Users open the rear half of a floor robot's top to reach the dirt bin. They should need one fingertip and no tool.

Origin on the floor under the robot's centre, rear toward +y, z up, mm.
- Rests on a deck at z = 74.8; a fixed panel fills the other half, up to y = −0.25, with its top at z = 77.
- Room outward: radius 142.
- The deck holds three 6 × 2 magnets, upper faces at z = 72.2, at the bottom of 9 mm wells: (±120, 44) and (0, 127).
- The deck has a finger hollow from x = −13 to 13 and y = 134.5 to 146.5, with its floor at z = 70.4.
- Two pads on the bin end at z = 74.7, at (±20, 26). The lid keeps the bin in when the robot is turned over: 120 g with dirt.
- Yearly need: 50,000.

Turned over, the lid hangs from its holders with its own 75 g or so and the bin's 120 g: about 2 N. Three magnets facing those of the deck do this without latches to break; their pull is still to be tested.

The lid is a half disc of PC-ABS, 139 mm in radius and 2.2 mm thick, so its top is level with the fixed panel. Its magnets sit in short bosses that end at z = 72.2, where magnet meets magnet. The bosses are 8.6 mm across in 9 mm wells and so locate the lid too.

A shallow bite, 3 mm deep and about 21 mm wide, is taken from the rear edge over the finger hollow, so a fingertip gets under it. The flat underside passes 0.1 mm over the bin's pads.

It is moulded through a film gate on the straight edge, away from the visible face.

The part in FreeCAD (millimetres):

```python
"""Lid."""

import FreeCAD as App
import Part
from FreeCAD import Vector
from math import radians, tan

DRAFT = 0.6
R = 151.5
DECK_TOP = 74.8
PANEL_TOP = 77
PANEL_R = 139
LID_MAGNETS, MAGNET_Z, MAGNET_SEAT_D = [(-120, 44), (120, 44), (0, 127)], 72.2, 6.15
SCOOP = (-13, 13, 134.5, 146.5)

SLOPE = tan(radians(DRAFT))


def bosses(places, z0, z1, d):
    """Round posts, d across at their free end z1."""
    height = z0 - z1
    return [Part.makeCone(d / 2, d / 2 + height * SLOPE, height, Vector(x, y, z1)) for x, y in places]


def seats(places, z0, z1, d):
    """Parallel bores for the magnets, with a lead-in at the mouth z0."""
    way = 1 if z1 > z0 else -1
    points = [(0, z0), (d / 2 + 0.3, z0), (d / 2, z0 + way * 0.3), (d / 2, z1), (0, z1), (0, z0)]
    profile = Part.Face(Part.makePolygon([Vector(r, 0, z) for r, z in points]))
    bore = profile.revolve(Vector(0, 0, 0), Vector(0, 0, 1), 360)
    return [bore.translated(Vector(x, y, 0)) for x, y in places]


def top_half(way):
    """Half of the round top, with its rounded edge."""
    height = PANEL_TOP - DECK_TOP
    top = Part.makeCone(PANEL_R, PANEL_R - height * SLOPE, height, Vector(0, 0, DECK_TOP))
    top = top.makeFillet(1.2, [e for e in top.Edges if e.CenterOfMass.z > PANEL_TOP - 0.01])
    floor = DECK_TOP - 1
    other_half = Part.Face(Part.makePolygon([
        Vector(-R, -way * R, PANEL_TOP),
        Vector(-R, way * 0.25, PANEL_TOP),
        Vector(-R, way * (0.25 - (PANEL_TOP - floor) * SLOPE), floor),
        Vector(-R, -way * R, floor),
        Vector(-R, -way * R, PANEL_TOP),
    ])).extrude(Vector(2 * R, 0, 0))
    return top.cut(other_half)


part = top_half(1)
part = part.multiFuse(bosses(LID_MAGNETS, DECK_TOP, MAGNET_Z, 8.6)).removeSplitter()  # they hold the magnets and locate the lid
for seat in seats(LID_MAGNETS, MAGNET_Z, MAGNET_Z + 2, MAGNET_SEAT_D):
    part = part.cut(seat)

# over the scoop
scoop_r = SCOOP[1] + 10
scoop_h = PANEL_TOP - DECK_TOP
part = part.cut(Part.makeCone(scoop_r, scoop_r - scoop_h * SLOPE, scoop_h, Vector(0, PANEL_R + SCOOP[1] + 7, DECK_TOP)))

result = part.removeSplitter()
Part.show(result)
```
